- Carries the upper pivot pin of a cabinet door.
- Datum: the pin's axis.
- Cabinet: its front lip is 14 behind the axis and ends 9 to the right of it. The ear is fixed to this steel lip.
- Door: its top is 1 below the ear, and its outer face 8 in front of the axis. The ear must not stand out past that face.
- Pin: Ø5, grooved, pressed 3 deep from above.
- Load: a door of about 14 kg, 1,086 high, with its weight 254 from the axis, and a person leaning on the free edge (519 from the axis) with 300 N.
- Painted with the cabinet; 100 a year.

The door's weight pulls the upper pin sideways with 14 x 9.81 x 254 / 1,086 = 32 N. A person on the free edge adds 300 x 519 / 1,086 = 143 N. On a Ø5 pin in 3 mm sheet that is about 12 MPa, so a flat ear of 3 mm DC01 is enough, laser-cut and without a bend.

The ear reaches 22 mm out from the cabinet and ends flush with the door's face. Its front corners are cut off at 45°, and 5.5 mm of steel remain in front of the hole. On the right it stops where the lip ends. On the left it widens along a slope to a 54 mm root, which gives the weld its length and braces the ear against the sideways pull.

The hole is reamed to Ø5 after cutting, because a laser-cut edge is too rough and uneven to hold a grooved pin true. Tumbling takes off the burrs before welding.

The model, in FreeCAD:

```python
"""Pivot ear. x and y are the cabinet's: the pin's axis stands at x = 254, y = -1104, and the door's face lies toward -y. The ear's underside is at z = 0."""

import FreeCAD as App
import Part
from FreeCAD import Vector

DECK_Y0 = -710
CABINET_D = 380
CABINET_BACK = DECK_Y0
CABINET_FRONT = CABINET_BACK - CABINET_D
FLOOR_T = 3
DOOR_DEPTH = 15
DOOR_GAP = 7
DOOR_FACE = CABINET_FRONT - DOOR_GAP - DOOR_DEPTH
PIVOT_X = 254
PIVOT_Y = DOOR_FACE + 8
PIVOT_D = 5
EAR_ROOT = 45


def prism(points, height):
    corners = [Vector(x, y, 0) for x, y in points]
    return Part.Face(Part.makePolygon(corners + corners[:1])).extrude(Vector(0, 0, height))


def pivot_ear(y1):
    return [(PIVOT_X - EAR_ROOT, y1), (PIVOT_X - 9, PIVOT_Y - 4), (PIVOT_X - 5, PIVOT_Y - 8), (PIVOT_X + 5, PIVOT_Y - 8), (PIVOT_X + 9, PIVOT_Y - 4), (PIVOT_X + 9, y1)]


def make_pivot_ear():
    ear = prism(pivot_ear(CABINET_FRONT), FLOOR_T)
    bore = Part.makeCylinder(PIVOT_D / 2, FLOOR_T + 1, Vector(PIVOT_X, PIVOT_Y, -0.5))
    return ear.cut(bore)


result = make_pivot_ear()
Part.show(result)
```
